- Job: an upright outside the left of a bench-top charging station. Two of them hold the side cover and steady the outer ends of short horizontal arms.
- Datum: the floor and the post's vertical axis.
- Arms: 20 x 20 mm ends with a central M5 thread butt against the face toward the station, 10 mm from the axis, at heights 60 and 140. On one post, the screw at 140 also holds a strap on the outer face; the strap's other screw goes into a slot nut in that face, at 168.
- Side covers: 5 mm foam board, 387.5 mm long, between two posts with axes 395 mm apart. Heights 0 to 174 and 213 to 350.
- The front post also takes the edges of two 5 mm boards in the slot of its front face, at heights 0 to 155 and 186 to 300.
- Load: at most 16 N down and 37 N level through each upper arm, and hands knocking the cover.
- Dry room; edges get touched.
- 10 a year.

Boards to hold by their edges, and arms to bolt on, both suit a slotted profile. I take 20 x 20 V-slot in 6063-T6, sawn to 350 mm so that it reaches the cover's top. Its slots are 6.2 mm wide and 6.25 mm deep: a 5 mm board slides in, and 395 − 2 x 3.75 = 387.5 mm is exactly the board's length. That leaves no play, so the boards are trimmed by 1 mm, and still sit at least 5.25 mm deep at each end. The slots don't bear the upper boards' weight: double-sided tape holds them at their height.

The arms' M5 screws sit with their heads inside the inner slot, so nothing projects. To reach them with a key, 5.5 mm holes run right across the post at 60 and 140 mm. The same hole lets a long screw pass through from outside where the strap sits, so both posts are one piece.

The loads are small for this section. The sawn ends have their edges broken by 0.3 mm on the mill, as the post is too long for this shop's tumbler. Then it is anodised black.

The model, in FreeCAD:

```python
"""Outer post."""

import FreeCAD as App
import Part
from FreeCAD import Vector

LEFT, UP = Vector(-1, 0, 0), Vector(0, 0, 1)
m5_clear = 5.5
m5_core = 4.2
profile, profile_r = 20, 1.5
slot_mouth, slot_w, slot_lip, slot_inside, slot_wall, slot_depth = 9.2, 6.2, 1.8, 11, 3.45, 6.25
half = profile / 2
stub_z = 140
low_stub_z = 60
outer_post_h = 350


def profile_corners():
    face = [(half, -slot_mouth / 2), (half - (slot_mouth - slot_w) / 2, -slot_w / 2), (half - slot_lip, -slot_w / 2), (half - slot_lip, -slot_inside / 2),
            (half - slot_wall, -slot_inside / 2), (half - slot_depth, -slot_inside / 2 + slot_depth - slot_wall)]
    face += [(u, -v) for u, v in face[::-1]] + [(half, half)]
    corners = []
    for _ in range(4):
        corners += face
        face = [(-v, u) for u, v in face]
    return corners


def profile_bar(length):
    points = [Vector(u, v, 0) for u, v in profile_corners()]
    bar = Part.Face(Part.makePolygon(points + points[:1])).extrude(UP * length)
    outer_edges = [e for e in bar.Edges
                   if abs(abs(e.CenterOfMass.x) - half) < 1e-4 and abs(abs(e.CenterOfMass.y) - half) < 1e-4]
    bar = bar.makeFillet(profile_r, outer_edges)
    return bar.cut(Part.makeCylinder(m5_core / 2, length))


length = outer_post_h

part = profile_bar(length)
for z in (low_stub_z, stub_z):
    part = part.cut(Part.makeCylinder(m5_clear / 2, profile, Vector(half, 0, z), LEFT))

result = part
Part.show(result)
```
